Lid for the sieve box on a sampling arm. It keeps rock powder in while the box shakes at 54 Hz with up to 6 g, and it comes off for cleaning.

Take the first M3 thread in the box's rim as origin. The others are at (0, 91), (77, −1), (77, 92), (132, −1), (132, 91), (224, 0) and (224, 59) mm, all 7 mm deep. The rim's outline runs through (−6, −6), (230, −6), (230, 65), (165, 65), (165, 81), (149, 97) and (−6, 97). The box is open between its walls, over up to 84 mm.

The lid also carries a camera target, a 2 mm disc 44 mm across, centred at (189, 29), with M3 screws 17 mm above and below its centre. Keep it light, since the box stands on springs. We build two a year.

A flat plate that follows the rim closes all the chambers at once, so I mill it from 5 mm 6061 plate with 4 mm corner radii. Eight clearance holes match the rim's threads. A 10 mm screw leaves 5 mm in the 7 mm threads.

The thickness comes from the ribs, which stand 1.5 mm above a 3.5 mm floor. The target's 5 mm screws pass its disc and take 3 mm of thread without inserts, which a 3.5 mm plate would give them too. But a pocket under the disc would cost them half of that thread, so the area there stays full.

Elsewhere the plate can be thinner. Two fields between the screws are pocketed 1.5 mm deep in triangles, which leaves a 3.5 mm floor and 6 mm ribs that run corner to corner across the open chambers. The lid weighs about 0.26 kg, so 6 g pulls on its screws with only 15 N in all. The pockets are on the outside; the inner face stays flat and seals on the walls. Only the target's two threaded holes open into the box.

The lid is still heavier than it should be, because nothing needs the ribs. A plain 3.5 mm plate weighs 22,100 mm² x 3.5 mm x 2.7 g/cm³ = 0.21 kg, a fifth less. Held only at its screws, up to 97 mm apart, it bends by less than 0.01 mm at 6 g. The target keeps its 3 mm of thread, and the 10 mm screws reach 6.5 mm into the 7 mm threads. So `LID_T` must come down to 3.5 and the pockets must go.

The model, in CadQuery:

```python
"""Sieve lid."""

import cadquery as cq

TARGET_HOLE = 17
CLEAR = {2.5: 2.9, 3: 3.4, 4: 4.5, 5: 5.5, 6: 6.6, 8: 9}
SIEVE_OUTLINE = [(-50, 115), (186, 115), (186, 186), (121, 186), (121, 202), (105, 218), (-50, 218)]
LID_SCREWS = [(-44, 121), (-44, 212), (33, 120), (33, 213), (88, 120), (88, 212), (180, 121), (180, 180)]
LID_T, LID_TARGET, RIB_DEPTH = 5, (145, 150), 1.5


def pad(points, z0, z1, radius):
    """Extrudes a polygon with rounded corners from z0 to z1."""
    return cq.Workplane("XY", origin=(0, 0, z0)).polyline(points).close().extrude(z1 - z0).edges("|Z").fillet(radius)


def lightened(corners, web):
    """The opening inside a triangle of ribs."""
    a, b, c = [cq.Vector(*p) for p in corners]
    sides = [(b - c).Length, (c - a).Length, (a - b).Length]
    middle = (a * sides[0] + b * sides[1] + c * sides[2]) * (1 / sum(sides))
    shrink = 1 - web / 2 / (abs((b - a).cross(c - a).z) / sum(sides))
    return [(middle + (p - middle) * shrink).toTuple()[:2] for p in (a, b, c)]


def around(centre, points):
    return [(centre[0] + x, centre[1] + y) for x, y in points]


TARGET_HOLES = [(0, y) for y in (-TARGET_HOLE, TARGET_HOLE)]


def make_sieve_lid():
    """Ribbed in triangles; it carries a target. The rim's first thread lies at (-44, 121) here, and z runs outward from the inner face."""
    (x0, y0), (_, y1) = LID_SCREWS[:2]
    lid = pad(SIEVE_OUTLINE, 0, LID_T, 4)
    for a, b in ((x0, LID_SCREWS[2][0]), (LID_SCREWS[2][0], 104)):
        field = [(a, y0), (b, y0), (b, y1), (a, y1)]
        middle = ((a + b) / 2, (y0 + y1) / 2)
        for k in range(4):
            lid = lid.cut(pad(lightened([field[k - 1], field[k], middle], 6), LID_T - RIB_DEPTH, LID_T, 3.5))
    return (
        lid.faces(">Z").workplane(origin=(0, 0, LID_T))
        .pushPoints(LID_SCREWS).hole(CLEAR[3])
        .pushPoints(around(LID_TARGET, TARGET_HOLES)).hole(3)
    )


result = make_sieve_lid()
```
